This wheel takes the drive from a steel worm in a car window motor and passes it to a rubber damper. Heights are from the ring it runs on.

- Worm: single start, right-handed, normal module 0.8, pressure angle 14.5°, lead angle 5°; axis 32.3 mm from the wheel's axis, at height 5.5. Its groove is 1.86 mm wide at the pitch line. Ratio 69:1.
- Fixed plastic collar: 14.0 mm across at height 11.2, widening to 14.2 at the ring. The ring spans radii 19.2 to 20.8.
- Damper: 8 mm high, radii 10 to 23.2, with four slots 2.8 mm wide, open outward from radius 12, edges chamfered 0.7.
- Above: a disc at height 11.2, whose claws reach down to 3.2 between radii 12.6 and 21.
- Load: 10 N m at stall, both ways.
- Greased once, −40 to 80 °C.
- 200,000 a year.

The wheel rubs on steel and on a plastic collar with one greasing, so it is acetal. Helical teeth will not leave a straight-pull mould. The body is moulded and the teeth are hobbed, with nothing standing beyond the rim in the hob's way.

10 N m at 27.7 mm radius is 361 N. The worm's wide groove lets the teeth be 1.71 mm thick at the pitch line, 0.45 over standard, with 0.15 left as backlash. Face width is 11 mm, centred on the worm.

The body is cored to a 2.2 mm web and a rim of about 2.3 mm. Four 3 mm vanes fill the damper's 2.8 mm slots with a slight squeeze. Each carries 10,000 / (4 × 17.6) = 142 N. Held by the web alone, 4 mm below the load, that is 32 MPa. The vanes' roots have 1 mm fillets, which the damper's chamfers all but clear. The bore tapers with the collar and keeps 0.1 mm of play all along it.

The part in CadQuery (millimetres):

```python
"""Worm wheel. Helical teeth, right-handed at the worm's lead angle, with a gap toward the worm."""

from math import acos, cos, degrees, hypot, pi, radians, sin, tan
import cadquery as cq

DRAFT = 0.6
PLAY = 0.1
MODULE = 0.8
TEETH = 69
PRESSURE = 14.5
LEAD_ANGLE = 5
STOUT = 0.45  # the plastic teeth are so much thicker than standard, and the steel thread thinner
WHEEL_R = MODULE / cos(radians(LEAD_ANGLE)) * TEETH / 2
COLLAR_D = 14
WHEEL_W, WHEEL_WEB, RIM_R, WHEEL_HUB_R = 11, 2.2, 24.4, 9.4
VANES = 4
VANE_T = 3
VANE_FILLET = 1
CLAW_R = (12.6, 21)
DAMPER_R = (10, 23.2)


def polar(r, angle):
    return r * cos(radians(angle)), r * sin(radians(angle))


def taper(length):
    return length * tan(radians(DRAFT))


def turned(*points):
    """An outline of (radius, height), revolved about z."""
    return cq.Workplane("XZ").polyline(points).close().revolve(360, (0, 0, 0), (0, 1, 0))


def involute(pitch_r, teeth, pressure, root_r, tip_r, thinned):
    """The outline of a toothed wheel, with a tooth on +x and rounded roots."""
    foot = root_r + (tip_r - root_r) / 9

    def half(r):
        a, b = radians(pressure), acos(pitch_r * cos(radians(pressure)) / r)
        return degrees(pi / teeth / 2 - thinned / pitch_r / 2 + tan(a) - a - tan(b) + b)

    outline = cq.Workplane("XY").moveTo(*polar(foot, -half(foot)))
    for at in (360 * k / teeth for k in range(teeth)):
        rise, fall = ([polar(r, at + side * half(r)) for r in (foot, pitch_r, tip_r)] for side in (-1, 1))
        outline = (
            outline.threePointArc(rise[1], rise[2])
            .lineTo(*fall[2])
            .threePointArc(fall[1], fall[0])
            .threePointArc(polar(root_r, at + 180 / teeth), polar(foot, at + 360 / teeth - half(foot)))
        )
    return outline.close()


def wheel_body(rim):
    """A cored wheel inside the given rim, with four vanes that drive the damper, filleted into web and rim."""
    bore = COLLAR_D / 2 + PLAY
    body = rim.cut(
        turned((0, 0), (bore + taper(WHEEL_W), 0), (bore, WHEEL_W), (WHEEL_HUB_R - taper(WHEEL_W), WHEEL_W), (WHEEL_HUB_R, WHEEL_WEB), (RIM_R - taper(WHEEL_W), WHEEL_WEB),
               (RIM_R, WHEEL_W), (RIM_R, WHEEL_W + 1), (0, WHEEL_W + 1))
    )
    vane = (
        cq.Workplane("XY", origin=(0, 0, WHEEL_WEB))
        .center((CLAW_R[0] + RIM_R + 1) / 2, 0)
        .rect(RIM_R + 1 - CLAW_R[0], VANE_T)
        .extrude(WHEEL_W - 0.5 - WHEEL_WEB, taper=DRAFT)
    )
    for k in range(VANES):
        body = body.union(vane.rotate((0, 0, 0), (0, 0, 1), 360 * k / VANES))

    def rounded(edge):
        c = edge.Center()
        r = hypot(c.x, c.y)
        on_web = abs(c.z - WHEEL_WEB) < 1e-3 and r > WHEEL_HUB_R
        corner = WHEEL_WEB + 1 < c.z < WHEEL_W - 1 and DAMPER_R[1] < r < RIM_R
        return on_web or corner

    return body.edges().filter(rounded).fillet(VANE_FILLET)


twist = degrees(WHEEL_W * tan(radians(LEAD_ANGLE)) / WHEEL_R)
teeth = (
    involute(WHEEL_R, TEETH, PRESSURE, WHEEL_R - 1.25 * MODULE, WHEEL_R + MODULE, -STOUT)
    .twistExtrude(WHEEL_W, twist)
    .rotate((0, 0, 0), (0, 0, 1), 90 + 180 / TEETH - twist / 2)
)

result = wheel_body(teeth)
```
